Design the side member of a scissor table's frame that also guides a roller. The roller is 30 mm in diameter and 20 mm wide, on a 16 mm axle that comes in from the frame's inner side. Measured from the member's middle, the axle travels between 66 and 481 mm, and it carries up to 2.6 kN at the 66 mm end. The roller must not be able to lift out when someone sits on a corner of the table. The member spans 1030 mm between two end tubes 60 mm high that are welded across its ends, and the roller goes in after that. The shop is full of spatter and grinding dust. Each table has two of these, so 2,000 a year.

A closed tube can be beam, track and dust cover at once. I take 60 x 30 x 3 in S355, sawn to 1030 mm. Inside it is 24 mm wide, with a floor flat for 21 mm, which suits a 20 mm roller.

The axle passes through an 18 mm slot in the inner wall, 12 mm below the middle, so that the roller runs on the tube's floor. The slot leaves 1 mm above and below the axle, and its upper edge stops the roller from lifting.

With the ends closed, the roller has to enter from the side. A 32 mm opening at 466 mm lets it through, 4 mm above its running height, and it then drops onto the track. Over this opening the axle is held more loosely: it can rise up to 12 mm instead of 1. The opening's rim still keeps the axle in, but not the roller: 4 mm up, the roller is level with the opening again and can slip sideways into it. Here the part as drawn misses the need against lifting out. The opening must move from 466 to 30 mm, at the same height. It then ends at 46 mm, and the axle, whose near side stops at 58 mm, never reaches it. The tube can bear the opening there: 2.6 kN × 238 mm / 6,100 mm³ = about 101 MPa.

As a beam, the slotted tube sees 2.6 kN × 253 mm / 6,400 mm³ = about 103 MPa.

The part in FreeCAD (millimetres):

```python
"""Left rail, for the frame's +y side, with its slot in the wall toward -y. The roller enters at the keyhole and its axle runs in the slot."""

import FreeCAD as App
import Part
from FreeCAD import Vector

RAIL = (30, 60, 3, 4.5)
TUBE_W = RAIL[0]
RAIL_L = 1030
PIN_OFF = 12  # the axle runs this far below the tube's middle
SLOT_W, SLOT_X, KEYHOLE_D, KEYHOLE = 18, (20, 486), 32, (466, -8)  # with the table low, the axle rests 15 past the keyhole's middle


def make_rounded_bar(w, h, r, length):
    bar = Part.makeBox(length, w, h, Vector(-length / 2, -w / 2, -h / 2))
    return bar.makeFillet(r, [e for e in bar.Edges if e.BoundBox.XLength > length / 2])


def make_tube(section, length):
    w, h, wall, r = section
    outer = make_rounded_bar(w, h, r, length)
    inner = make_rounded_bar(w - 2 * wall, h - 2 * wall, r - wall, length)
    return outer.cut(inner)


def make_slot(x1, x2, y, width):
    r = width / 2
    return Part.Face(Part.Wire([
        Part.LineSegment(Vector(x1, y - r, 0), Vector(x2, y - r, 0)).toShape(),
        Part.Arc(Vector(x2, y - r, 0), Vector(x2 + r, y, 0), Vector(x2, y + r, 0)).toShape(),
        Part.LineSegment(Vector(x2, y + r, 0), Vector(x1, y + r, 0)).toShape(),
        Part.Arc(Vector(x1, y + r, 0), Vector(x1 - r, y, 0), Vector(x1, y - r, 0)).toShape(),
    ]))


side = 1

slot = make_slot(SLOT_X[0], SLOT_X[1], -PIN_OFF, SLOT_W)
keyhole = Part.Face(Part.Wire(Part.Circle(Vector(*KEYHOLE, 0), Vector(0, 0, 1), KEYHOLE_D / 2).toShape()))

# The profiles are drawn in XY and stood up, so that their depth runs along -y
depth = Vector(0, 0, side * TUBE_W)
opening = slot.extrude(depth).fuse(keyhole.extrude(depth)).removeSplitter()
opening = opening.rotated(Vector(0, 0, 0), Vector(1, 0, 0), 90)

result = make_tube(RAIL, RAIL_L).cut(opening).removeSplitter()
Part.show(result)
```
